Please design the outer case of a gear stage on a fixed post. It must keep fingers, hair and cloth out of the mesh. Datum: the pinion's axis, in the plane where the wheel's shaft ends; depths run toward the post.

- Wheel: axis 47.25 away, 70.5 over the tips, 13 to 28 deep. Its nut, 28 across the corners, reaches out to 2 deep.
- Pinion: 30 over the tips; outer bearing 32 x 7, at 3 to 10 deep, up to 1080 N with the torque arm's reaction
- Post bracket: face at 29 deep, round the pinion only. It has two M4 threads and two 4 mm dowel holes on a 22.5 radius, 70 and 25 degrees either side of the line pointing away from the wheel. Elsewhere a fixed plate lies at 29.5. It ends in two straight edges 25 from the wheel's axis, facing 80 and 170 degrees anticlockwise of that line, seen from outside; beyond them the back is open.
- Motor's torque arm: two M4 screws, 72 from the pinion and 8 to each side, turned 19 degrees clockwise from that line, seen from outside; 17 N m
- Angle sensor: centred on the wheel's axis, two M2 screws 17 beyond it, 8 to each side

Two a year.

The brief asks for a bearing housing, a motor mount and a guard. I make them one piece, milled from a block of 6061-T6, so no joint lies between the bearing seat and the dowels that set the gear centre. Both are bored in the same set-up.

The plate is 10 mm thick: 7 for the bearing and a 3 mm lip. Its outline extends under the torque arm's foot, so the motor's reaction goes into full thickness. Round the gears a wall rises to 29 deep, leaving 0.5 to the fixed plate where that reaches, too little for a finger. It is 3 mm thick round the wheel and stands 1 mm off the teeth. Round the pinion the room is 35 mm, 2.5 clear of the tips, and the wall is thicker to take screws and dowels.

The wall alone doesn't complete the guard. The fixed plate ends 25 from the wheel's axis on two sides, and the wall's inside lies at 36.25, so up to 11 mm stands open at the back: fingers reach the turning teeth, which can also carry hair and cloth into the mesh. The case can't close this itself, for the wheel enters through its back. So I ask the fixed plate's designer to extend it past both edges to the wall's outside, rounded at 39.25 about the wheel's axis. That adds 14.25 at most, and must stop 0.5 short of the post bracket. The wall then has the plate 0.5 behind it there too. The drive must not run until the extended plate is fitted.

Over the wheel's shaft the plate thins to 4 mm, with a 30 mm hole that clears the nut and lets the sensor see the shaft's end.

The part in CadQuery (millimetres):

```python
"""Shoulder motor plate. Its wall, with a fixed plate to cover its open back, is to keep fingers, hair and cloth out of the flexion mesh"""

import math
import cadquery as cq


def polar(radius, angle):
    return radius * math.cos(math.radians(angle)), radius * math.sin(math.radians(angle))


CLEARANCE = 4.5
COUNTERBORE = 7.5
LEAD_IN = 0.4
TIGHT = 0.02  # a dowel's hole is reamed this much under
BEARING_OUTSIDE, BEARING_WIDTH = 32, 7  # 6804
BEARING_SEAT = BEARING_OUTSIDE - 0.02  # The housing's bore, N7.
BOARD_HOLES = [(-17, -8), (-17, 8)]  # from the wheel's axle
MODULE, WHEEL_TEETH, PINION_TEETH = 1.5, 45, 18
WHEEL_TIP = MODULE * WHEEL_TEETH / 2 + MODULE
SHOULDER_MESH = MODULE * (WHEEL_TEETH + PINION_TEETH) / 2
CASE_T, CASE_GAP, CASE_WALL, CASE_LOBE, CASE_CIRCLE, CASE_FLOOR, CASE_WELL = 10, 1, 3, 28, 22.5, 4, 52
CAP_LEVEL = 29
HEAD_SUNK = 0.2
PINION_ROOM = 35
CASE_SCREWS = [polar(CASE_CIRCLE, a) for a in (-70, 70)]
CASE_DOWELS = [polar(CASE_CIRCLE, a) for a in (-25, 25)]
SHOULDER_TURN = 19
SHOULDER_FOOT = [(72, y) for y in (-8, 8)]


def round_gears(pinion, wheel, corner, level, height):
    """Round both gears, with the corners between them rounded."""
    return (
        cq.Workplane("XY", origin=(0, 0, level))
        .circle(pinion)
        .extrude(height)
        .union(cq.Workplane("XY", origin=(-SHOULDER_MESH, 0, level)).circle(wheel).extrude(height))
        .edges("|Z")
        .edges("<X")
        .fillet(corner)
    )


# The torque arm's foot, with its tapped holes
tip, half_width = 78, 13
foot = (
    cq.Workplane("XY")
    .box(tip, 2 * half_width, CASE_T, centered=(False, True, False))
    .edges("|Z")
    .edges(">X")
    .fillet(3)
    .union(cq.Workplane("XY").circle(CASE_LOBE).extrude(CASE_T))
    .edges("|Z")
    .edges("<X")
    .fillet(5)
    .cut(cq.Workplane("XY").pushPoints(SHOULDER_FOOT).circle(4 / 2).extrude(CASE_T))
    .rotate((0, 0, 0), (0, 0, 1), SHOULDER_TURN)
)

# The case and the room for the gears
plate = (
    round_gears(CASE_LOBE, WHEEL_TIP + CASE_GAP + CASE_WALL, 5, 0, CAP_LEVEL)
    .union(foot)
    .cut(round_gears(PINION_ROOM / 2, WHEEL_TIP + CASE_GAP, 2, CASE_T, CAP_LEVEL))
)

# The pinion's first bearing: a fitted bore with its lead-in, over a lip
lip = BEARING_OUTSIDE - 4
bearing_seat = (
    cq.Workplane("XZ")
    .polyline([
        (0, 0),
        (lip / 2, 0),
        (lip / 2, CASE_T - BEARING_WIDTH),
        (BEARING_SEAT / 2, CASE_T - BEARING_WIDTH),
        (BEARING_SEAT / 2, CASE_T - LEAD_IN),
        (BEARING_SEAT / 2 + LEAD_IN, CASE_T),
        (0, CASE_T),
    ])
    .close()
    .revolve(360, (0, 0), (0, 1))
)
plate = plate.cut(bearing_seat)

# The well under the wheel, its opening and the board's screws
axle = cq.Workplane("XY", origin=(-SHOULDER_MESH, 0, 0))
plate = (
    plate
    .cut(axle.workplane(offset=CASE_FLOOR).circle(CASE_WELL / 2).extrude(CASE_T - CASE_FLOOR))
    .cut(axle.circle(30 / 2).extrude(CASE_FLOOR))
    .cut(cq.Workplane("XY", origin=(-SHOULDER_MESH, 0, 0)).pushPoints(BOARD_HOLES).circle(2 / 2).extrude(CASE_FLOOR))
)

# The case's screws, their heads hidden in the underside, and its dowels
plate = (
    plate
    .cut(cq.Workplane("XY").pushPoints(CASE_SCREWS).circle(CLEARANCE / 2).extrude(CAP_LEVEL))
    .cut(cq.Workplane("XY").pushPoints(CASE_SCREWS).circle(COUNTERBORE / 2).extrude(4 + HEAD_SUNK))
    .cut(cq.Workplane("XY", origin=(0, 0, CAP_LEVEL)).pushPoints(CASE_DOWELS).circle((4 - TIGHT) / 2).extrude(-6))
)

result = plate
```
